A sewer robot braces itself with an air cylinder lying under a pad, and two tension springs fold the pad again. This pin is the fixed pivot of the cylinder and the anchor of both springs.

- Bracket: two aluminium cheeks with 8 mm bores, from 8.2 to 15.5 mm on each side of the middle plane.
- Cylinder eye between them: 16 mm wide, bore 8.1 mm. It swings by some 17 degrees.
- Spring hooks of 1.5 mm wire, 33.5 mm from the middle on each side, each pulling about 65 N. They must not wander along the pin.
- Cylinder force up to 1,410 N.
- The pad closes over it and leaves 41.5 mm to each side.
- It must not turn or slip out, and has to go in from one side.
- Splashed with sewage; 40 a year.

One straight pin does both jobs: its middle carries the cylinder and its ends carry the springs. At 1,410 N in double shear an 8 mm pin sees 14 MPa. Bending counts for more: each half of that force, 705 N, has a lever of 7.85 mm, from the middle of half the eye to the middle of a cheek, and that makes 110 MPa. A spring's 65 N, 21.65 mm outside the cheek's middle, bends the pin the same way and adds 28 MPa. Even unhardened, 420 stainless yields only at about 345 MPa, 2.5 times the 138 MPa that these make together. The size follows from the eye, then, and not from strength.

I turn it from 420 stainless, which is harder than the aluminium and resists wear from eye and hooks. The diameter is 8.03 mm all along. That is a press fit in the cheeks and still free in the 8.1 mm eye, so the pin is pushed through from one side and needs no clips.

Two grooves, 2 mm wide and 6.5 mm at the bottom, hold the hooks in place. The pin goes on 5 mm past each groove's middle, to 77 mm in all, which leaves 3 mm to the pad at each end. Both ends are chamfered for the press.

The model, in build123d:

```python
"""Foot pin."""

from build123d import *

RAM_PIN = 8
SPRING_Y = 33.5


def outline(plane, corners):
    """A face through the corners (u, v) or (u, v, c): c > 0 chamfers the corner, c < 0 rounds it."""
    with BuildSketch(plane) as sketch:
        Polygon(*[corner[:2] for corner in corners], align=None)
        for u, v, c in (corner for corner in corners if len(corner) == 3):
            vertex = sketch.vertices().sort_by_distance((u, v, 0))[0]
            chamfer(vertex, c) if c > 0 else fillet(vertex, -c)
    return sketch.sketch


def turned(*corners, mode=Mode.ADD):
    """A body of revolution about z through the corners (diameter, z) or (diameter, z, chamfer)."""
    revolve(outline(Plane.XZ, [(d / 2, *rest) for d, *rest in corners]), Axis.Z, mode=mode)


def groove(d, bottom, z, width):
    """The corners of a groove from z on, for a contour that runs along +z at the diameter d."""
    return (d, z), (bottom, z), (bottom, z + width), (d, z + width)


d = RAM_PIN + 0.03
half = SPRING_Y + 5

with BuildPart() as pin:
    turned((0, -half), (d, -half, 0.5), *groove(d, 6.5, -SPRING_Y - 1, 2), *groove(d, 6.5, SPRING_Y - 1, 2), (d, half, 0.5), (0, half))

result = pin.part
```
